The neck of a robot head rocks on two brass pins, and this piece is the bearing for one of them. Ten are needed a year.
- Pin: 9.94 mm across and 18 long. It starts at a shoulder 20 mm from the middle of the neck.
- Holder: a bought pipe clip for 18 mm tube, 16 wide, centred 29.5 mm from the middle. It presses the bearing onto a flat wooden top that lies 9 mm below the pin's axis.
- Motion: ±15°, slow, some hours a day. The neck needs a little end play between its two bearings.
- Load: up to 80 N across the pin with the drive stalled.
- Grease must stay in, and the outer end is in plain view.

Phosphor bronze and brass are both copper alloys, and scuff each other when dry. Kept greased, at this light load and slow swing, they serve without a separate bush. Bore and seat are turned in one chucking, so they share an axis.

The seat is 18 mm across to suit the clip. It is 18.5 long, so the clip's 16 mm bear fully, with 0.8 mm to spare before the bevel at the inner end and 1.2 mm at the outer end. Set 0.2 mm off the shoulder, it gives the neck its end play.

The bore is 10 mm, 0.06 over the pin. It is drilled blind, 21 deep, so about 3 mm beyond the pin's end holds grease and the outer end is shut. At 80 N the pressure is 80 / (10 x 17.8) = 0.45 MPa, which is light.

Past a 15 mm neck the closed end is a hexagon, 17 across flats. With a flat turned down it clears the wood by 0.5 mm.

The model, in CadQuery:

```python
"""Pivot sleeve. The bearing of the axis on which the neck rocks, closed by a hexagon like a pipe cap.

z = 0 is the open end, 20.2 mm from the middle of the neck; z runs outward along the pin, and y is upright.
"""

import math

import cadquery as cq

TRUNNION_D = 10
TRUNNION_L = 18
SLEEVE_D, SLEEVE_L, SLEEVE_NECK_D, SLEEVE_NECK_L, CAP_AF, CAP_L, CAP_D = 18, 18.5, 15, 2, 17, 7, 19
LEAD_IN = 0.5
MOUTH = 0.3


def turned(profile):
    """Revolves a profile of (radius, length) about z."""
    return cq.Workplane("XZ").polyline(profile).close().revolve(360, (0, 0, 0), (0, 1, 0))


def drilled(d, depth):
    """A blind hole with the point of the drill and the lead-in of a bore."""
    return turned([(0, 0), (d / 2 + MOUTH, 0), (d / 2, MOUTH), (d / 2, depth), (0, depth + 0.3 * d)])


SLEEVE_END, SLEEVE_BORE = SLEEVE_L + SLEEVE_NECK_L + CAP_L, TRUNNION_L + 3
SLEEVE_PROFILE = [(0, 0), (SLEEVE_D / 2 - LEAD_IN, 0), (SLEEVE_D / 2, LEAD_IN), (SLEEVE_D / 2, SLEEVE_L), (SLEEVE_NECK_D / 2, SLEEVE_L), (SLEEVE_NECK_D / 2, SLEEVE_L + SLEEVE_NECK_L),
                  (CAP_D / 2, SLEEVE_L + SLEEVE_NECK_L), (CAP_D / 2, SLEEVE_END - 1), (CAP_D / 2 - 1.5, SLEEVE_END), (0, SLEEVE_END)]

hexagon = (
    cq.Workplane("XY")
    .workplane(offset=SLEEVE_END)
    .circle(CAP_D)
    .polygon(6, CAP_AF / math.cos(math.pi / 6))
    .extrude(-CAP_L)
)

sleeve = turned(SLEEVE_PROFILE).cut(hexagon).cut(drilled(TRUNNION_D, SLEEVE_BORE))

result = sleeve
```
